- Job: the swivelling plate at the front of a slope machine that carries a 178 kg flail head.
- Datum: the swivel axis; x to the side, z up.
- Swivel hub: a steel ring 250 mm across, welded in on the axis.
- Two tool hooks, 25 mm thick, stand on the front face at x = ±355.5, from z = −195 to −105. A mast lug, also 25 mm thick, stands at x = 0, from z = 230 to 330.
- A rib between the hooks, centred at z = −150, takes the tool's push.
- Two fixed 24 mm pins, 240 mm from the axis at 60° and 120° from the x axis, must stop the swing at 10° each way.
- Swung fully, it must stay within 450 mm of the middle.
- The machine is overweight. 60 a year.

Everything it joins lies in one plane, so it is a single S355 plate, 15 mm thick, laser-cut and then welded to hub, hooks, lug and rib.

- **Outline:** wide at the hooks, 767 mm, and narrowing to the mast lug. At 10° of swing its lower corner comes to about 411 mm from the middle.
- **Hub hole:** 250.4 mm, so the ring drops in and is held true for welding.
- **Stops:** two curved slots, 27 mm wide, leave 1.5 mm on each side of the pins. Their ends meet the pins at 10°, so no separate stop blocks are needed.
- **Mass:** a three-cornered window on each side, between hub and hook, takes out about 3 kg in all.
- **Handling:** two 6.6 mm holes hold the plate while its edges are chamfered, and hang it for coating.

CAD program (FreeCAD, mm):

```python
"""Coupler plate."""

import math
import FreeCAD as App
import Part
from FreeCAD import Vector

SIDES = (1, -1)  # right, left
CLEAR = {3: 3.2, 5: 5.5, 6: 6.6, 8: 9, 10: 11, 12: 13.5, 16: 17.5, 20: 22}
WELD_GAP = 0.4  # a cut hole is so much wider than the boss that is welded into it
COUPLER_HANG_HOLES = [(s * 185, 140) for s in SIDES]
COUPLER_HUB_D = 250
COUPLER_T = 15
SWIVEL = 10
STOP_PIN_D, STOP_PIN_R, STOP_PIN_ANGLES, STOP_PIN_PLAY = 24, 240, (60, 120), 1.5
HITCH_SPAN = 683
HITCH_PLAY = 3
MAST_H = 460
HITCH_Z = -160
HOOK_T = 25
HOOK_X = (HITCH_SPAN + HITCH_PLAY + HOOK_T) / 2


def at(x, z):
    """A point on the front face of the plate."""
    return Vector(x, -COUPLER_T / 2, z)


def polar(r, angle):
    """A point on the front face, at this radius and angle in degrees."""
    return at(r * math.cos(math.radians(angle)), r * math.sin(math.radians(angle)))


def through(edges):
    """A solid as thick as the plate, from the edges of its front face."""
    return Part.Face(Part.Wire(edges)).extrude(Vector(0, COUPLER_T, 0))


def outline(points):
    """A solid as thick as the plate with these corners. The third number rounds its corner."""
    spots, arcs, edges = [at(p[0], p[1]) for p in points], [], []
    for k, (point, spot) in enumerate(zip(points, spots)):
        size = point[2]
        back = (spots[k - 1] - spot).normalize()
        on = (spots[(k + 1) % len(spots)] - spot).normalize()
        half = back.getAngle(on) / 2
        leg = size / math.tan(half)
        middle = spot + (back + on).normalize() * (size / math.sin(half) - size)
        arcs.append((spot + back * leg, middle, spot + on * leg))
    for k, arc in enumerate(arcs):
        edges.append(Part.LineSegment(arcs[k - 1][2], arc[0]).toShape())
        edges.append(Part.Arc(*arc).toShape())
    return through(edges)


def both_sides(half):
    """The corners of a symmetric outline, from its right half."""
    return half + [(-p[0], *p[1:]) for p in reversed(half) if p[0]]


def holes(points, d):
    """Cutters for round holes through the plate."""
    return [Part.makeCylinder(d / 2, COUPLER_T, at(x, z), Vector(0, 1, 0)) for x, z in points]


def arc_slot(r, start, end, width):
    """Cutter for a round-ended slot along an arc about the hub."""
    inner, outer, middle = r - width / 2, r + width / 2, (start + end) / 2
    # directions along the arc, out of the slot at each end
    a, b = math.radians(start), math.radians(end)
    before = Vector(math.sin(a), 0, -math.cos(a)) * (width / 2)
    after = Vector(-math.sin(b), 0, math.cos(b)) * (width / 2)
    return through([
        Part.Arc(polar(outer, start), polar(outer, middle), polar(outer, end)).toShape(),
        Part.Arc(polar(outer, end), polar(r, end) + after, polar(inner, end)).toShape(),
        Part.Arc(polar(inner, end), polar(inner, middle), polar(inner, start)).toShape(),
        Part.Arc(polar(inner, start), polar(r, start) + before, polar(outer, start)).toShape(),
    ])


def make_coupler_plate():
    plate = outline(both_sides([(HOOK_X + 28, HITCH_Z - 45, 15), (HOOK_X + 28, HITCH_Z + 70, 30), (205, 225, 60), (60, HITCH_Z + MAST_H + 42, 30)]))
    cutters = holes([(0, 0)], COUPLER_HUB_D + WELD_GAP)
    cutters += holes(COUPLER_HANG_HOLES, CLEAR[6])
    for angle in STOP_PIN_ANGLES:
        swing = SWIVEL - math.degrees((STOP_PIN_PLAY - WELD_GAP / 2) / STOP_PIN_R)
        cutters.append(arc_slot(STOP_PIN_R, angle - swing, angle + swing, STOP_PIN_D + 2 * STOP_PIN_PLAY))
    for s in SIDES:
        cutters.append(outline([(s * 170, -105, 25), (s * 305, -105, 25), (s * 170, 105, 15)]))
    return plate.cut(cutters)


result = make_coupler_plate()
Part.show(result)
```
